A cover is needed for the top of a pallet stacker's hood, around the foot of its tiller and the red battery-isolator knob. The hood's top falls forward at 9° from 892 mm above the floor at its rear edge, and will be cut out to suit; two brackets, 236 to 316 mm either side of the centreline, carry the cover's rim 3 mm below that surface. The tiller column stands 83 mm ahead of the rear edge, with a 110 mm shoulder at height 920, a 78 mm neck above it, and M5 threads on a 48 mm radius at 0° (straight ahead) and ±55°; the knob, 86 mm across, has its underside at 926, pushes down 10 mm, and sits on a 13 mm stem 188 mm ahead and 160 mm to the left. 300 a year, indoors, touched daily.

I form it from 3 mm ABS sheet. It is an open tub with no undercuts, so a one-sided form is enough, and walls leaning 22° release easily.

The top is level at 923, so the sheet's underside lies on the column's shoulder at 920. Because the hood slopes, the tub stands 31 mm high at the rear and 86 at the front. It is 558 wide, so its rim lands on both brackets.

A flat top would stop the knob after 3 mm. I sink a well 16 mm deep under it, which leaves 9 mm below the pressed knob. The well's floor is 116 across, giving 15 mm round the knob, and its wall leans 25° so that it forms without thinning too sharply. I round the well's mouth, 6 mm on top and 3 underneath, because 3 mm sheet can't follow a sharp edge, and this one lies where a hand reaches for the knob.

After forming, a router cuts the rim and the holes: 80 mm for the neck, 16 for the stem and three of 5.5 for the screws.

CAD program (CadQuery, mm):

```python
"""Console.

Own origin: the middle of the rear edge of the hood's top. x runs forward down the 9 degree slope, y to the left, and z square to the slope.
HOOD_X, TILLER_X and ISOLATOR_AT are level distances from the truck's zero, 455 behind that edge; CONSOLE_TOP is a height above the floor."""

from math import cos, radians, sin, tan
import cadquery as cq

CLEAR = {3: 3.4, 4: 4.5, 5: 5.5, 6: 6.6, 8: 9, 10: 11, 12: 13.5, 16: 17.5}


def polar(radius, angle):
    return radius * cos(radians(angle)), radius * sin(radians(angle))


COVER_WALL = 3
HOOD_X = 455
HOOD_Z = 287
HOOD_HEIGHT = 605
HOOD_SLOPE = 9
CONSOLE_LENGTH, CONSOLE_HALF, CONSOLE_TOP = 352, 278, 923
CONSOLE_NOSE = [(CONSOLE_LENGTH - 62, CONSOLE_HALF), (CONSOLE_LENGTH, CONSOLE_HALF - 85)]
CONSOLE_CORNER = 58
KNOB_WELL = (116, 16, 25)
HOOD_TOP = cq.Location((HOOD_X, 0, HOOD_Z + HOOD_HEIGHT), (0, 1, 0), HOOD_SLOPE)
TILLER_X = 538
COLUMN_NECK = 78
PLINTH_SCREWS = [polar(48, a) for a in (-55, 0, 55)]
ISOLATOR_AT = (643, 160)
DECK_AT = HOOD_TOP.inverse * cq.Location((TILLER_X, 0, CONSOLE_TOP))
CONSOLE_DECK, ISOLATOR_HOLE = cq.Plane(DECK_AT), (ISOLATOR_AT[0] - TILLER_X, ISOLATOR_AT[1])


def tub(plan, lean, top, edge, inset):
    """A formed shape as a solid: walls that lean in from a plan at z = 0 up to a top plane, with a round edge."""
    sections = [
        plan.offset2D(-z * tan(radians(lean)) - inset / cos(radians(lean)))[0].moved(cq.Location((0, 0, z)))
        for z in (-8, 98)
    ]
    above = cq.Workplane(top).workplane(offset=-inset).rect(2000, 2000).extrude(300)
    return (
        cq.Workplane(obj=cq.Solid.makeLoft(sections, True))
        .cut(above)
        .faces(cq.selectors.DirectionMinMaxSelector(top.zDir))
        .edges()
        .fillet(edge - inset)
    )


def console_body(inset):
    """Stands in the hood's slope, with a level top and a well under the isolator's knob."""
    half = [(2, CONSOLE_HALF), *CONSOLE_NOSE]
    corners = cq.Wire.makePolygon([*half, *[(x, -y) for x, y in reversed(half)]], close=True)
    plan = corners.fillet2D(CONSOLE_CORNER, corners.Vertices())
    body = tub(plan, 22, CONSOLE_DECK, 9, inset)

    floor, depth, lean = KNOB_WELL
    foot = floor / 2 + inset * tan(radians(45 - lean / 2))
    well = (
        cq.Workplane("XZ")
        .polyline([(0, -depth - inset), (foot, -depth - inset), (foot + (depth + inset + 1) * tan(radians(lean)), 1), (0, 1)])
        .close()
        .revolve(360, (0, 0, 0), (0, 1, 0))
        .edges("<Z")
        .fillet(5 + inset)
    )
    body = body.cut(cq.Workplane(obj=well.val().moved(DECK_AT * cq.Location((*ISOLATOR_HOLE, 0)))))
    deck = body.faces(cq.selectors.DirectionMinMaxSelector(CONSOLE_DECK.zDir)).val()
    return body.newObject(deck.innerWires()[0].Edges()).fillet(6 - inset)  # the well's mouth, under the hand


def holes(diameter, spots):
    """Holes square to the console's deck, right through."""
    return cq.Workplane(CONSOLE_DECK).pushPoints(spots).circle(diameter / 2).extrude(100, both=True)


below = cq.Workplane("XY", origin=(0, 0, 0.1 - COVER_WALL)).rect(2000, 2000).extrude(-100)

result = (
    console_body(0)
    .cut(below)
    .cut(console_body(COVER_WALL))
    .cut(holes(COLUMN_NECK + 2, [(0, 0)]))
    .cut(holes(16, [ISOLATOR_HOLE]))
    .cut(holes(CLEAR[5], PLINTH_SCREWS))
)
```
